The camera head of an outdoor robot pans on a small reducer that faces upward. Design the piece between reducer and yoke. Heights count from the reducer's output face.

- Output: 35 mm in diameter, with six M3 threads 7 mm deep on a 24 mm circle. Its still housing ends at -3.5.
- Drum below, which stands still: 124 mm in diameter, top at -17. A collar 62 mm in diameter rises from it to -3.5, round the reducer.
- Yoke above: flat underside at 10, held by four M5 screws that reach 10 mm down, at ±40 mm fore and aft and ±25 mm aside.
- Two cables, 6 mm across together, rise along the axis. A groove in the yoke's underside, 9 mm wide, leads them aside to an 8 mm hole, 53.5 mm from the axis, where they rise into the yoke's cheek.
- Rain must not reach the reducer.
- Load: 138 N sideways, 140 mm up; 10 N m of pan torque.
- 20 a year.

Round the drum, rain is kept out by shape, since a rubbing seal would load a small drive. The rim hangs down round the drum's collar to 0.5 mm above the drum. Water that gets through this gap would have to climb 13 mm to pass over the collar. The hood's 74 mm bore leaves 6 mm round the collar, too wide for a film of water to bridge.

The joint under the yoke is sealed. Left bare, it would miss the need: rain that creeps through it, down the M5 screws, or in at the cheek's joints and down the yoke's cable hole, would gather in the recess on top and run down the cable bore to the reducer. So when the yoke is bolted on, the whole top ring, from 80 to 124 mm, and the heads of the four M5 screws are bedded in silicone sealant, and the yoke's cable hole is filled with it round the cables before the cheek goes on. Nothing rubs there, so it doesn't load the drive.

A 35.03 mm recess, 3 mm deep, centres the piece on the output. The six M3 screws pass through a 4 mm web. Tilting puts 4 × 19 / (6 × 0.024) = 0.53 kN on the worst one, well within an M3. Their heads lie in an 80 mm recess, 6 mm deep, so the yoke sits flat.

The M5 threads, 13 mm deep, stand in the thick outer ring, outside both recesses. A 12 mm bore passes the cables. It is turned from 6061 from both sides.

The part in FreeCAD (millimetres):

```python
"""Turntable. z counts from the ground, and the reducer's output face lies at z = 708."""

import math
import FreeCAD as App
import Part
from FreeCAD import Vector

SLIP = 0.03  # a pilot is this much under its bore
LEAD = 0.5  # lead-in chamfer
PITCH = {2: 0.4, 2.5: 0.45, 3: 0.5, 4: 0.7, 5: 0.8, 6: 1, 8: 1.25}
CLEAR = {2: 2.4, 2.5: 2.9, 3: 3.4, 4: 4.5, 5: 5.5, 6: 6.6, 8: 9}
SEAM_GAP = 0.5
SMALL = dict(out=7, rim=3.5, output=35, out_pcd=24, out_m=3, tube=(9, 7))
DRUM_D = 124
PAN_Z = 691
YOKE_Z = 718
PAN_SEAM = 701
PAN_COLLAR = 62
YOKE_SCREWS = (40, 25)


def polar(radius, angle):
    return radius * math.cos(math.radians(angle)), radius * math.sin(math.radians(angle))


def circle_of(diameter, count):
    return [polar(diameter / 2, 360 * k / count) for k in range(count)]


def corners(x, y):
    return [(x, y), (-x, y), (-x, -y), (x, -y)]


def half_section(*steps):
    """The half section of a round piece, through (diameter, z) or (diameter, z, chamfer)."""
    spots = [Vector(s[0] / 2, 0, s[1]) for s in steps]
    points = []
    for k, (step, spot) in enumerate(zip(steps, spots)):
        if len(step) > 2:
            for i in (k - 1, k + 1):
                way = spots[i % len(spots)] - spot
                points.append(spot + way * (step[2] / way.Length))
        else:
            points.append(spot)
    return Part.Face(Part.makePolygon(points + [points[0]]))


def turned(*steps):
    return half_section(*steps).revolve(Vector(0, 0, 0), Vector(0, 0, 1), 360)


def tapped(m, depth):
    """A blind thread, with the tap drill's run-on and point."""
    core, floor = m - PITCH[m], depth + 2 * PITCH[m]
    return turned((0, 0), (m, 0), (m, -depth), (core, -depth), (core, -floor), (0, -floor - 0.3 * core))


def plain(diameter, depth):
    return Part.makeCylinder(diameter / 2, depth, Vector(0, 0, -depth))


PAN_ROOF = PAN_SEAM + SMALL["rim"] + SEAM_GAP
PAN_FACE, TURNTABLE_WEB = PAN_SEAM + SMALL["out"], 4


def make_turntable():
    """Its top ring is bedded in silicone sealant under the yoke, to keep rain from the cable bore"""
    j, floor, hood = SMALL, PAN_FACE + TURNTABLE_WEB, PAN_COLLAR + 12
    bore, pilot = j["tube"][0] + 3, j["output"] + SLIP
    table = turned((bore, PAN_FACE), (pilot, PAN_FACE), (pilot, PAN_ROOF, 0.3), (hood, PAN_ROOF),
                   (hood, PAN_Z + SEAM_GAP, LEAD), (DRUM_D, PAN_Z + SEAM_GAP, LEAD), (DRUM_D, YOKE_Z, LEAD),
                   (80, YOKE_Z, LEAD), (80, floor), (bore, floor, LEAD))
    holes = [plain(CLEAR[j["out_m"]], TURNTABLE_WEB).translated(Vector(x, y, floor))
             for x, y in circle_of(j["out_pcd"], 6)]
    holes += [tapped(5, 13).translated(Vector(x, y, YOKE_Z)) for x, y in corners(*YOKE_SCREWS)]
    return table.cut(holes)


result = make_turntable()
Part.show(result)
```
